This catch holds the cover of a pool cleaner to its tray, one on each side and 40,000 a year, and must open by finger yet stay shut when the flooded tray hangs from it with 100 N. From the axis of its 3 mm pin, which two lugs 33 mm apart carry, the tray's shelf has its underside 27 mm below; the shelf is 24.4 mm long and bears on a strip 2.6 to 3.6 mm outboard. The cover's wall lies about 5 mm inboard, and a coil spring of 5 mm inner diameter stands on it 18 mm above the pin, pushing outward with 3 N when shut and 6 N when open, in chlorinated water.

Since the shelf bears outboard of the pin, its load turns the hook inward. The spring only has to keep the latch from rattling, and 3 N does that.

I mould it in acetal, which slides on the wet pin and needs no bush. The body is a plate 32 mm wide and 2.5 mm thick. The load runs up to 2.7 mm beside the plate's middle, which gives about 9 MPa even without the side ribs. The ribs carry the 3.25 mm pin bore and leave 25.8 mm between them for the shelf.

The hook sits 0.6 mm below the shelf so that it always snaps under. At 12 degrees its tip has swung about 1.8 mm clear of the shelf's edge, and there the latch's top meets the cover as a stop. A short post centres the spring, and three low ridges outside give a wet finger grip.

CAD program (FreeCAD, mm):

```python
"""Latch."""

import math

import FreeCAD as App
import Part
from FreeCAD import Vector

HALF = 135
SEAM = 67.5
DRAFT = 0.6
SIDE_DRAFT = 1.5
LATCH_X, LATCH_Z, LATCH_HALF, LATCH_IN, LATCH_T, LATCH_TOP, LATCH_OPEN = 139.5, 82, 16, 4, 2.5, 26, 12
LATCH_PIN_D = 3
CATCH_Z = 55
CATCH_PLAY = 0.6
HOOK_L = 4.3
LATCH_RIB_T = 3.2
SPRING_UP = 18
SPRING_D = 6
SPRING_WIRE = 0.5


def slope(angle):
    return math.tan(math.radians(angle))


def side_at(z):
    """Half the body's width at height z."""
    return HALF - abs(z - SEAM) * slope(SIDE_DRAFT)


def block(at, way, w, h, length, draft=DRAFT):
    """A rib, pad or pocket, w along y by h along z where it starts, that narrows along way (x or -x)."""
    inset = length * slope(draft)
    solid = Part.makeWedge(-w / 2, 0, -h / 2, -h / 2 + inset, -w / 2 + inset,
                           w / 2, length, h / 2, h / 2 - inset, w / 2 - inset)
    solid.Placement = App.Placement(at, App.Rotation(Vector(0, 0, 1), -90 if way.x > 0 else 90))
    return solid


def profile(points, half):
    """A solid from (x, z) points, reaching half to each side of the XZ plane."""
    corners = [Vector(x, -half, z) for x, z in points]
    return Part.Face(Part.makePolygon(corners + corners[:1])).extrude(Vector(0, 2 * half, 0))


def make_latch():
    """About its pin (y); x points away from the body. The shelf bears outboard of the pin, so that the load pulls the hook shut."""
    out, catch, tip = LATCH_IN + LATCH_T, CATCH_Z - LATCH_Z - CATCH_PLAY, LATCH_IN - HOOK_L
    swing = math.radians(LATCH_OPEN)
    stop = (side_at(LATCH_Z + LATCH_TOP) - LATCH_X + LATCH_TOP * math.sin(swing)) / math.cos(swing)
    rest = side_at(LATCH_Z - 10) - LATCH_X
    outward, inward = Vector(1, 0, 0), Vector(-1, 0, 0)

    ribs = profile([(LATCH_IN + 1, 10), (-1.5, 3.6), (-3.8, 1.5), (rest, -10),
                    (tip + 0.3, catch - 0.5), (LATCH_IN + 1, catch - 0.5)], LATCH_HALF + 1)
    ribs = ribs.cut(block(Vector(rest - 1, 0, 0), outward, 2 * (LATCH_HALF - LATCH_RIB_T) + 0.2, 80, 20))

    latch = profile([(out, LATCH_TOP + 0.1), (stop, LATCH_TOP), (stop, LATCH_TOP - 2), (LATCH_IN, LATCH_TOP - 2.1),
                     (LATCH_IN, catch + 0.05), (tip, catch), (tip, catch - 0.8),
                     (LATCH_IN + 1, catch - 5.4), (out, catch - 5.5)], LATCH_HALF + 1)
    latch = latch.fuse(ribs).removeSplitter()
    latch = latch.common(block(Vector(out, 0, 0), inward, 2 * LATCH_HALF, 80, 20))

    spring_r = (SPRING_D - 2 * SPRING_WIRE - 0.4) / 2
    added = [Part.makeCone(spring_r, spring_r - 3 * slope(5), 3, Vector(LATCH_IN + 1, 0, SPRING_UP), inward)]
    for z in (SPRING_UP - 3, SPRING_UP + 1, SPRING_UP + 5):
        added.append(block(Vector(out - 0.2, 0, z), outward, 2 * LATCH_HALF - 8, 1.6, 0.8, draft=15))
    latch = latch.multiFuse(added)

    pin = Part.makeCylinder((LATCH_PIN_D + 0.25) / 2, 2 * LATCH_HALF + 2, Vector(0, -LATCH_HALF - 1, 0), Vector(0, 1, 0))
    return latch.cut(pin).removeSplitter()


result = make_latch()
Part.show(result)
```
